Under a warning sphere hangs a loop, bent from 10 mm aluminium rod and painted, by which a hot stick or a rope takes hold. Its two legs run parallel, 38 mm between centres, and each is fixed to the sphere further along. Design the tie that keeps the legs from spreading just before the loop opens out.

The datum is the point midway between the legs. The tie slides over both from their free ends. Bending leaves the legs a few tenths of a millimetre out of place, and paint adds 0.04 mm to the surface. It must then stay put under a 200 N jerk that pulls the legs apart.

Keep it within 20 mm along the legs and 80 mm across them, so that it doesn't snag the rope. It stays outdoors for years. Five a year.

Two holes in one block do this job, so I saw a piece of 6061 flat bar, 12 x 16 x 60 mm, and drill it in a jig. A folded strap would need bolts that could snag the rope.

The holes run through the 12 mm thickness, 19 mm to each side of the middle. They are 10.5 mm, because the legs aren't exactly where the drawing says; a close fit would scrape the paint or refuse to go on. The play is taken out by an M5 set screw at each end, which presses the leg against the far side of its hole. The end walls are 5.75 mm thick there, enough for seven turns of thread.

Beside each hole 2.75 mm of metal is left on either side. A 200 N jerk spreads over 2 × 2.75 × 12 = 66 mm², which is 3 MPa. The set screws sit inside their holes and nothing stands proud. Tumbling rounds the edges, and anodising protects them outdoors.

CAD program (CadQuery, mm):

```python
"""Loop clip."""

import cadquery as cq

LOOP_D = 10
LOOP_LEG_RS = (328, 290)
LOOP_CLIP = (12, 16, 60)
LOOP_CLIP_HOLE_D = LOOP_D + 0.5

LOOP_CLIP_R = sum(LOOP_LEG_RS) / 2
TAP_D = 5
TAP_DEPTH = LOOP_CLIP[2] / 2 + LOOP_CLIP_R - LOOP_LEG_RS[0] - 4

result = (
    cq.Workplane("XY")
    .box(*LOOP_CLIP)
    .faces(">X").workplane(origin=(0, 0, 0))
    .pushPoints([(0, r - LOOP_CLIP_R) for r in LOOP_LEG_RS])
    .hole(LOOP_CLIP_HOLE_D)
    .faces(">Z").workplane(origin=(0, 0, 0))
    .hole(TAP_D, TAP_DEPTH)
    .faces("<Z").workplane(origin=(0, 0, 0))
    .hole(TAP_D, TAP_DEPTH)
)
```
